This part closes the motor controller of a powered wheelchair, a cast case 132 × 188 mm with corners of 7 mm. Its rim stands out 3.2 mm further all round, and a foam gasket 2 mm wide lies in a groove there, centred on the 132 × 188 mm outline. From the middle of the rim, M4 threads lie at (±40, ±99). Cable sockets stand on the board below and come out through the part: threads of 25 mm at (±32, 26), of 20 mm at (38, −77) and (3, −77), of 16 mm at (−36, −77). Their flanges, each with an O-ring, stop 7 mm above the rim, their threads at 16.5 mm, and nuts 4 mm thick clamp them. A power socket of 28 × 20 mm at (40, 60) has a flange at 5.6 mm with a 2 mm foam gasket. Frame rails stand 140 mm apart on both sides, and a battery tray lies 30 mm above the rim. The battery feeds 40 A, splash must stay out, and 2,000 are made a year.

With 40 A underneath, the plastic has to put itself out, so it is flame-retardant PC-ABS. Six openings and a raised roof come out of one injection mould without further work.

The sockets set the height. Walls of 2.5 mm and a total of 9.5 mm put the roof's underside at 7 mm, right on the flanges, where the nuts clamp it onto the O-rings. Over the power socket the same roof presses the 2 mm gasket down to 1.4 mm.

A flange runs 2 mm beyond the lid's walls all round. It covers the outer half of the gasket, which reaches 1 mm past the walls, and stiffens the edge. It makes the lid 136 mm wide, which leaves 2 mm to each rail. There is no room for screws at the sides, so the four lugs, 3 mm thick, are on the short ends. The openings have 0.3 mm of play all round, as the sockets are placed by the board and not by the lid. The walls have 1.5 degrees of draft.

The model, in CadQuery:

```python
"""Controller lid."""

import cadquery as cq

SIDES = {1: "left", -1: "right"}
WALL, DRAFT = 2.5, 1.5  # mouldings
CASE = (132, 188)
LID_H = 9.5
CASE_LUGS = [(40 * s, (CASE[1] / 2 + 5) * t) for s in SIDES for t in SIDES]
CONNECTORS = {"Drive": (25, 20, 30), "Actuator": (20, 16, 24), "Control": (16, 12, 19)}  # the threads through the lid and of the plug, and the nut across flats
SOCKETS = {"left drive": ("Drive", (32, 26), 0), "right drive": ("Drive", (-32, 26), 180), "pitch": ("Actuator", (38, -77), 270), "lift": ("Actuator", (3, -77), 270),
           "bus": ("Control", (-36, -77), 270)}  # kind, place on the board, and the way its cable leaves
SUPPLY = (28, 20)
SUPPLY_AT = (40, 60)


def drafted(w, h, r, height, inset=0.0, draft=DRAFT):
    """A rounded rectangle, set in all round by inset, drawn up from z = 0 and narrowing by the draft."""
    outline = cq.Sketch().rect(w - 2 * inset, h - 2 * inset).vertices().fillet(r - inset)
    return cq.Workplane("XY").placeSketch(outline).extrude(height, taper=draft)


def controller_lid_body():
    body = drafted(*CASE, 7, LID_H).faces(">Z").edges().fillet(3.5)
    body = body.union(drafted(*CASE, 7, WALL, -2))
    lug = drafted(12, 16, 4, 3)
    for x, y in CASE_LUGS:
        body = body.union(lug.translate((x, y * 0.97, 0)))
    return body


cavity = drafted(*CASE, 7, LID_H - WALL, WALL).faces(">Z").edges().fillet(1)
supply = drafted(*SUPPLY, 2, 5, -0.3, 0).translate((*SUPPLY_AT, LID_H - 4))

lid = controller_lid_body().cut(cavity).cut(supply)
lid = lid.cut(cq.Workplane("XY", origin=(0, 0, -1)).pushPoints(CASE_LUGS).circle(4.5 / 2).extrude(5))
for kind, p, _ in SOCKETS.values():
    d = CONNECTORS[kind][0] + 0.6
    lid = lid.cut(cq.Workplane("XY", origin=(*p, LID_H - 4)).circle(d / 2).extrude(5))

result = lid
```
